A 5 m ceiling rail carries and guides one end of a bridge; 150 a year. Datum: x from its back toward the bridge, y from the middle of its length, z from its underside.

- Nine hangers, 600 apart, meet the top at z = 116. Each has two M10 screws at x = 24, and a hook behind the back, 8.5 below the top.
- Two 52 x 16 rollers, 1,220 apart, press down with 6 kN each; others press up. Axes z = 43, middles x = 25, necks 28 thick from the open side. Side rollers in their faces reach x = 13.
- Upright rollers press toward the bridge at x = 50, between z = 20.5 and 34.5.
- All run on loose hardened strips 3 thick: 22 wide, but 14 for the upright ones.
- A 20 x 20 rack, 2,210 long, hangs teeth down at x = 40 to 60, top z = 100, its middle at y = 30, on eight M6 screws from above.
- Two stops are screwed below with M8, at y = -2,429 and 1,227.
- A cap 3 thick closes each end, on two M5 screws at x = 32, z = 7.5 and 108.5.

Everything that runs along the rail is constant, so one extruded section holds it all; 750 m a year repay the die. The alloy is 6063-T6, sawn, drilled in a jig and painted.

The section is a channel 60 wide and 116 high, with a 10 web, a 14 lower flange and a 16 upper one. A rib between them backs the upper strip, which leaves the rollers 0.6 of play. The strips slide in from the end under small lips, with 0.3 at each side. Steel and aluminium can then grow apart, and a worn strip pulls out.

The roller stands 20 from the web's middle. If 150 mm of rail share its 6 kN, the web bends to 48 MPa.

The upright rollers need an upstand at the mouth. It stops at z = 27.8, just under the passing necks at 29, so its strip meets only the lowest few millimetres of those rollers. A 6 mm lip at the back holds the hangers by their hooks while the screws go in from above. That is done before the rail goes up, since the ceiling then covers the screws' heads.

CAD program (FreeCAD, mm):

```python
"""Drive rail."""

import math
import FreeCAD as App
import Part
from FreeCAD import Vector

ROLLER_PLAY = 0.6
TRAVEL = (-10, 2090)
RAIL_W, RAIL_H, RAIL_L, RAIL_Y = 60, 116, 5000, 1705  # RAIL_Y is in the frame of the whole stand; the rail itself is drawn from its underside
WEB, LOWER_FLANGE, UPPER_FLANGE = 10, 14, 16
STRIP_W, STRIP_T, STRIP_X = 22, 3, 25
LIP, LIP_OVER, LIP_GAP = 2.5, 1.5, 0.3  # each track slides in under two lips, and is free to grow there
GROOVE_HALF, LIP_RISE = STRIP_W / 2 + LIP_GAP + LIP, LIP_GAP + LIP
KEEPER_W = 14
KEEPER_X = 53
KEEPER_Z = 18
TAB_PITCH = 600
TAB_COUNT = 9
STOP_W = 40
BUFFER_L = 30
ROLLER_D, ROLLER_Z = 52, 43
RIB_Z = (LOWER_FLANGE + 2 * STRIP_T + ROLLER_D + ROLLER_PLAY, 84)
RACK_SIDE = 20
SENSOR_Y, SENSOR_LEAD = 62, 7  # a sensor each side of the pinion runs off the rack so far before the buffer
LONG_RACK = TRAVEL[1] - TRAVEL[0] + 2 * (SENSOR_Y - SENSOR_LEAD)
BRIDGE_FRONT = -662
BRIDGE_BACK = 790
TRAVEL_MOTOR_Y = 695


def outline(*corners):
    """A polygon through (x, z) or (x, z, corner radius)."""
    points = [Vector(c[0], 0, c[1]) for c in corners]
    bends = []
    for i, c in enumerate(corners):
        p = points[i]
        if len(c) < 3:
            bends.append((p, None, p))
            continue
        r = c[2]
        back = (points[i - 1] - p).normalize()
        ahead = (points[(i + 1) % len(points)] - p).normalize()
        half = back.getAngle(ahead) / 2
        run = r / math.tan(half)
        middle = p + (back + ahead).normalize() * (r / math.sin(half) - r)
        bends.append((p + back * run, middle, p + ahead * run))
    edges = []
    for i, (start, middle, end) in enumerate(bends):
        edges.append(Part.LineSegment(bends[i - 1][2], start).toShape())
        if middle is not None:
            edges.append(Part.Arc(start, middle, end).toShape())
    return Part.Face(Part.Wire(edges))


def both_sides(half):
    """An outline from its half on the side of +v."""
    return [*half, *[(u, -v, *r) for u, v, *r in half[::-1] if v]]


def groove(at, along, up, t=STRIP_T):
    """The corners of the two lips that hold a track on a wall; at is the middle of the track's seat."""
    edge = STRIP_W / 2
    lip = [(v, u, 0.4) for v, u in ((0, GROOVE_HALF), (t + LIP_RISE, GROOVE_HALF), (t + LIP_RISE, edge - LIP_OVER), (t + LIP_GAP, edge - LIP_OVER), (t + LIP_GAP, edge + LIP_GAP), (0, edge + LIP_GAP))]
    return [(at[0] + up[0] * v - along[0] * u, at[1] + up[1] * v - along[1] * u, *r) for v, u, *r in both_sides(lip)]


PITCH = {5: 0.8, 8: 1.25, 10: 1.5}
CLEARANCE = {6: 6.6}  # ISO 273, medium


def drill(places, way, d, depth, through=True, sink=0):
    """Holes down from each place, whose wall faces that way; a blind one ends in the drill's point."""
    down = way * -1
    tools = []
    for place in places:
        tools.append(Part.makeCylinder(d / 2, depth + (3 if through else 2), place + way * 2, down))
        if not through:
            tools.append(Part.makeCone(d / 2, 0, 0.3 * d, place + down * depth, down))
        if sink:
            tools.append(Part.makeCone(sink / 2 + 2, 0, sink / 2 + 2, place + way * 2, down))
    return tools


def tap(places, way, size, reach, through=False):
    if through:
        return drill(places, way, size, reach)
    pitch = PITCH[size]
    threads = [Part.makeCylinder(size / 2, reach + 2, place + way * 2, way * -1) for place in places]
    return threads + drill(places, way, round(size - pitch, 2), reach + 3 * pitch, through=False)


UP = Vector(0, 0, 1)
DOWN = Vector(0, 0, -1)
NEAR = Vector(0, -1, 0)
TABS = [TAB_PITCH * (k - TAB_COUNT // 2) for k in range(TAB_COUNT)]
TAB_SCREWS = [Vector(24, tab + y, RAIL_H) for tab in TABS for y in (-20, 20)]
LONG_RACK_AT = TRAVEL_MOTOR_Y + sum(TRAVEL) / 2 - RAIL_Y
TRUCK_ENDS = (BRIDGE_FRONT - 2, BRIDGE_BACK + 2)
STOPS = [end + way * (BUFFER_L + STOP_W / 2) + run - RAIL_Y for end, way, run in zip(TRUCK_ENDS, (-1, 1), TRAVEL)]
STOP_SCREWS = [Vector(x, stop, 0) for stop in STOPS for x in (20, 43)]
CHANNEL = [
    (RAIL_W, 0, 1), (RAIL_W, LOWER_FLANGE, 1), *groove((STRIP_X, LOWER_FLANGE), (-1, 0), (0, 1))[:-2], (WEB, LOWER_FLANGE + STRIP_T + LIP_RISE, 1),
    *groove((WEB, ROLLER_Z), (0, 1), (1, 0)),
    (WEB, RIB_Z[0] - STRIP_T - LIP_RISE, 1), *groove((STRIP_X, RIB_Z[0]), (1, 0), (0, -1))[2:-1], (STRIP_X + GROOVE_HALF, RIB_Z[1], 1), (WEB, RIB_Z[1], 2),
    (WEB, RAIL_H - UPPER_FLANGE, 2), (RAIL_W, RAIL_H - UPPER_FLANGE, 1), (RAIL_W, RAIL_H, 1),
]


def rack_screws(length):
    count = 2 * round(length / 600)
    return [Vector(RAIL_W - RACK_SIDE / 2, LONG_RACK_AT + 300 * (k - (count - 1) / 2), RAIL_H) for k in range(count)]


def rail_section():
    low, high, face, lip = KEEPER_Z - KEEPER_W / 2 - LIP_GAP, KEEPER_Z + KEEPER_W / 2 + LIP_GAP, KEEPER_X - STRIP_T, LOWER_FLANGE + STRIP_T + LIP_RISE
    slot = [(face + 0.5, high + LIP), (face + 0.5, high), (KEEPER_X, high), (KEEPER_X, low), (face - LIP_GAP, low), (face - LIP_GAP, lip), (face - LIP_RISE, lip), (face - LIP_RISE, LOWER_FLANGE)]
    upstand = [(RAIL_W, high + LIP, 1), *[(x, z, 0.4) for x, z in slot]]
    section = outline((0, 0, 2), CHANNEL[0], *upstand, *CHANNEL[2:], (-6, RAIL_H, 1), (-6, RAIL_H - 8, 1), (0, RAIL_H - 8, 1))
    return section.translated(Vector(0, RAIL_L / 2, 0))


bar = rail_section().extrude(NEAR * RAIL_L)

holes = tap(TAB_SCREWS, UP, 10, UPPER_FLANGE, through=True)
for way in (-1, 1):
    end_cap_screws = [Vector(32, way * RAIL_L / 2, RAIL_H / 2 + z) for z in (-50.5, 50.5)]
    holes += tap(end_cap_screws, Vector(0, way, 0), 5, 12 - 3 + 2 * PITCH[5])
holes += tap(STOP_SCREWS, DOWN, 8, LOWER_FLANGE, through=True)
holes += drill(rack_screws(LONG_RACK), UP, CLEARANCE[6], UPPER_FLANGE, sink=2.24 * 6)

result = bar.cut(holes)
Part.show(result)
```
